A two-wheeled classroom car with a rear castor tips forward when it stops or reverses hard. This part must catch it before it lands on its face, and let it drop back. Datum: lower front edge of the car's floor panel, forward and up, in mm.
- Axle at (−19, 10.5); tyres 64 across, so the ground lies at −21.5.
- Centre of mass about 8 behind the axle and 44 above the ground.
- In normal driving the part must pass over a 2 mm step between desks.
- Floor panel: 2 thick, with a slot 2.2 wide running 6 back from its front edge.
- Front panel: covers 0 to 2 forward, from −3 upward, and is fitted after this part.
- A circuit board's lower edge hangs at 4.5 up, from −6.1 to −4.5.
- Load: 30 N upward from a hand under the nose.
- Fitted by pupils without glue or tools.

Since it rubs on desks every time it works, I choose acetal, which slides well, laser-cut from 2 mm sheet as one flat profile.

The foot has a 3 mm radius and hangs 2.5 mm above the ground, which leaves 0.5 mm over the desk step. It stands 18 mm ahead of the axle and touches after about 9° of nod. The centre of mass is then still some 6 mm behind the axle, so the car should fall back on its castor.

The part holds itself. A 6 mm neck slides into the floor's slot, and a hook reaches 5 mm further back over the floor. The hook is 2 mm thick, which leaves 0.3 mm under the circuit board. Below, the profile bears on the floor for 10 mm behind the slot, and its front passes 0.2 mm under the front panel's edge. An upward push therefore goes into floor and panel. Once fitted, the front panel stops it from sliding out.

The part in CadQuery (millimetres):

```python
"""Nose skid. The origin is the floor's lower front edge. The skid hooks over the floor, and the front panel shuts it in."""

import math

import cadquery as cq

SHEET = 2  # thickness of the floor, the front panel and this part
FLOOR_UP = 3
SLOT_PLAY = 0.2  # between hook and floor, since the floor's thickness varies, and under the front panel
TAB_LEAD = 0.4  # lead-in corner of the hook
AXLE_UP = 13.5
TYRE_D = 64
SKID_CLEAR, SKID_R, SKID_RAKE = 2.5, 3, 40
SKID_BACK, SKID_NECK, SKID_HOOK = 16, 6, (5, 2)  # from the floor's front edge; the hook lies on the floor
AXLE_Z = TYRE_D / 2
BASE = AXLE_Z - AXLE_UP
FLOOR_Z = BASE + FLOOR_UP

hook, chin, tip = SHEET + SLOT_PLAY, -FLOOR_UP - SLOT_PLAY, SKID_CLEAR + SKID_R - FLOOR_Z
hook_end, hook_top = -SKID_NECK - SKID_HOOK[0], hook + SKID_HOOK[1]


def nose(angle):
    """Point on the rounded nose, at an angle in degrees."""
    a = math.radians(angle)
    return SHEET - SKID_R + SKID_R * math.cos(a), tip + SKID_R * math.sin(a)


skid = (
    cq.Workplane("XY")
    .polyline([(SHEET, tip), (SHEET, chin), (0, chin), (0, hook_top), (hook_end, hook_top), (hook_end, hook + TAB_LEAD), (hook_end + TAB_LEAD, hook),
               (-SKID_NECK, hook), (-SKID_NECK, 0), (-SKID_BACK, 0), (-SKID_BACK, chin)])
    .lineTo(*nose(SKID_RAKE - 180))
    .threePointArc(nose((SKID_RAKE - 180) / 2), (SHEET, tip))
    .close()
    .extrude(SHEET)
)

result = skid
```
